In a robot's turning joint, this gear takes the motor's drive to the hollow input sleeve of a reducer, at up to 840 rpm and 250 N m. The sleeve is 140 mm outside and 108 mm inside, with six M8 threads on a 124 mm circle; measured upward from its end face, the motor's pinion (24 teeth, module 2.5, 150 mm to the side, for a 4:1 step) lies from −4 to 23 mm, and a 160 × 200 × 20 mm bearing, which steadies the gear, begins at 25 mm. A fixed 100 mm tube passes up the middle, the gear turns in grease in a room 256 mm across, the shop can't grind teeth, and the yearly need is 1,500.

A 4:1 step from 24 teeth needs 96, so the pitch circle is 240 mm and the tip 245 mm, inside the 256 mm room. The face is 25 mm wide and lies within the pinion's 27 mm. At 250 N m the tooth force is 250 / 0.12 = 2.1 kN, or about 80 MPa at the root, which is light for carburised 16MnCr5.

The blank is turned from thick tube and hobbed. With no grinding after hardening, each tooth is thinned by 0.165 mm, of which 0.04 mm is room for growth in the quench. Superfinishing smooths the flanks.

A 3 mm deep pilot centres the gear on the sleeve. Six screws clamp a 12 mm web, and their heads sink into a 142 mm bore under the bearing seat. That leaves a 9 mm wall there. Only pilot and bearing seat are ground. The 108 mm bore clears the fixed tube by 4 mm.

CAD program (CadQuery, mm):

```python
"""Centre gear. Z points up, and z = 0 is the gear's underside, 3 mm below the sleeve's end face."""

import math
import cadquery as cq


def polar(radius, angle):
    return radius * math.cos(math.radians(angle)), radius * math.sin(math.radians(angle))


LEAD_IN = 0.5
PLAY = 0.04
FIT = 0.015
QUENCH_ROOM = 0.04
CLEARANCE = {4: 4.5, 5: 5.5, 6: 6.6, 8: 9, 10: 11, 12: 13.5, 16: 17.5, 20: 22}
J1_MODULE = 2.5
CENTRE_TEETH = 96
FACE_WIDTH = 25


def gap_angle(module, teeth, radius, pressure, backlash):
    """Half the angle of an involute tooth gap at a radius, in degrees."""
    pitch, alpha = module * teeth / 2, math.radians(pressure)
    roll = math.acos(min(pitch * math.cos(alpha) / radius, 1))
    return math.degrees(math.pi / 2 / teeth + backlash / 2 / pitch + math.tan(roll) - roll - math.tan(alpha) + alpha)


def backlash(module):
    """What each tooth is thinned by. Spur gears stand on fixed centres, and get room for their growth in the quench."""
    return 0.05 * module + QUENCH_ROOM


def tooth_gaps(module, teeth, height, pressure=20):
    """Involute tooth gaps about Z, with a gap on +X."""
    pitch = module * teeth / 2
    flank = [polar(r, gap_angle(module, teeth, r, pressure, backlash(module))) for r in (pitch - 0.9 * module, pitch, pitch + 1.2 * module)]
    root = pitch - 1.25 * module, 0.08 * module
    low = [(x, -y) for x, y in (root, *flank)]
    gap = (
        cq.Workplane("XY")
        .moveTo(*flank[2])
        .threePointArc(flank[1], flank[0])
        .radiusArc(root, -0.45 * module)
        .lineTo(*low[0])
        .radiusArc(low[1], -0.45 * module)
        .threePointArc(low[2], low[3])
        .close()
        .extrude(height)
        .val()
    )
    return cq.Workplane("XY").polarArray(0, 0, 360, teeth).eachpoint(lambda loc: gap.moved(loc))


# The half section (radius, height), with a lead-in on every outer corner
tip, shoulder, spigot = 245 / 2, 170 / 2, (160 + FIT) / 2
recess, bore, socket = (140 + PLAY) / 2, 108 / 2, 142 / 2
section = [
    (recess + LEAD_IN, 0),
    (tip - LEAD_IN, 0),
    (tip, LEAD_IN),
    (tip, FACE_WIDTH - LEAD_IN),
    (tip - LEAD_IN, FACE_WIDTH),
    (shoulder, FACE_WIDTH),
    (shoulder, 28 - LEAD_IN),
    (shoulder - LEAD_IN, 28),
    (spigot, 28),
    (spigot, 48 - LEAD_IN),
    (spigot - LEAD_IN, 48),
    (socket + LEAD_IN, 48),
    (socket, 48 - LEAD_IN),
    (socket, 15),
    (bore + LEAD_IN, 15),
    (bore, 15 - LEAD_IN),
    (bore, 3 + LEAD_IN),
    (bore + LEAD_IN, 3),
    (recess, 3),
    (recess, LEAD_IN),
]

gear = cq.Workplane("XZ").polyline(section).close().revolve(360, (0, 0), (0, 1))

bolt_holes = (
    cq.Workplane("XY")
    .polarArray(124 / 2, 0, 360, 6)
    .circle(CLEARANCE[8] / 2)
    .extrude(20)
)

result = gear.cut(bolt_holes).cut(tooth_gaps(J1_MODULE, CENTRE_TEETH, FACE_WIDTH))
```
